When a 1,250 kg unmanned vehicle is stuck, it is dragged out by pins at its ends, and a single one may have to take the whole 12.3 kN, pulling straight out. This part holds such a 16 mm pin on the hull. Taking the pin's axis as datum, the hull's 4 mm aluminium sheet is 46 mm inboard at pin height and leans out by 24 degrees from the vertical toward its top. That sloping face runs from 75 mm below the pin to 85 mm above it, and has a rib behind it in line with this part. At one end of the vehicle a shackle is fitted; at the other a fork head with a slot 16 mm wide, which is 32 mm deep from the pin. It lives in mud and salt. We build 120 of them a year.

The fork head's slot sets the thickness, which is 15 mm. Plate of 16 mm would leave no play: rolled plate can come half a millimetre over its nominal thickness, and paint on both faces adds some 0.2 mm, so it could be 0.7 mm too thick for the fork head to go on. At worst 15 mm plate comes to about 15.7 mm with its paint. A flat plate, laser cut from 5052-H32, welds straight to the aluminium hull and needs no machining. The pin hole is 16.5 mm.

The plate reaches 24 mm beyond the pin, which leaves 8 mm to the bottom of the slot. In front of the hole 15.75 mm of metal remains, so a tear-out at 12.3 kN is resisted with 12,300 / (2 × 15.75 × 15) = 26 MPa. The pin presses on the hole with 51 MPa. Both are modest even for metal softened by welding.

Toward the hull the plate widens to a sloping edge 131 mm long, from 50 mm below the pin to 70 above. That spreads the pull over a long weld on thin sheet and lines up with the rib behind. The outer corners are rounded to 22 mm, so that nothing snags on them.

The part in build123d (millimetres):

```python
"""Tow lug."""

from functools import cache
from build123d import *

TUB_Y = 725
BELLY_Z = 250
BELLY_Y = 655
KNEE_Z = 410
TOW_Y = 734
TOW_Z = 325
TOW_T = 15  # enters a 16 mm slot, with the plate's tolerance and paint
TOW_PIN = 16


def outline(*corners, r=0):
    """A polygon with its corners rounded to r, or each to the radius that it lists third."""
    with BuildSketch(mode=Mode.PRIVATE) as shape:
        Polygon(*(c[:2] for c in corners), align=None)
        for c in corners:
            if radius := c[2] if len(c) > 2 else r:
                fillet(shape.vertices().sort_by_distance((c[0], c[1], 0))[0], radius)
    return shape.sketch


def holes(spots, d):
    """Round holes in the sketch being drawn."""
    with Locations(*spots):
        Circle(d / 2, mode=Mode.SUBTRACT)


@cache
def make_tow_lug():
    slope = (TUB_Y - BELLY_Y) / (KNEE_Z - BELLY_Z)
    with BuildPart() as lug:
        with BuildSketch():
            add(outline(*((BELLY_Y + (z - BELLY_Z) * slope - TOW_Y, z - TOW_Z) for z in (395, 275)), (24, -24, 22), (24, 22, 22)))
            holes([(0, 0)], TOW_PIN + 0.5)
        extrude(amount=TOW_T)
    return lug.part


result = make_tow_lug()
```
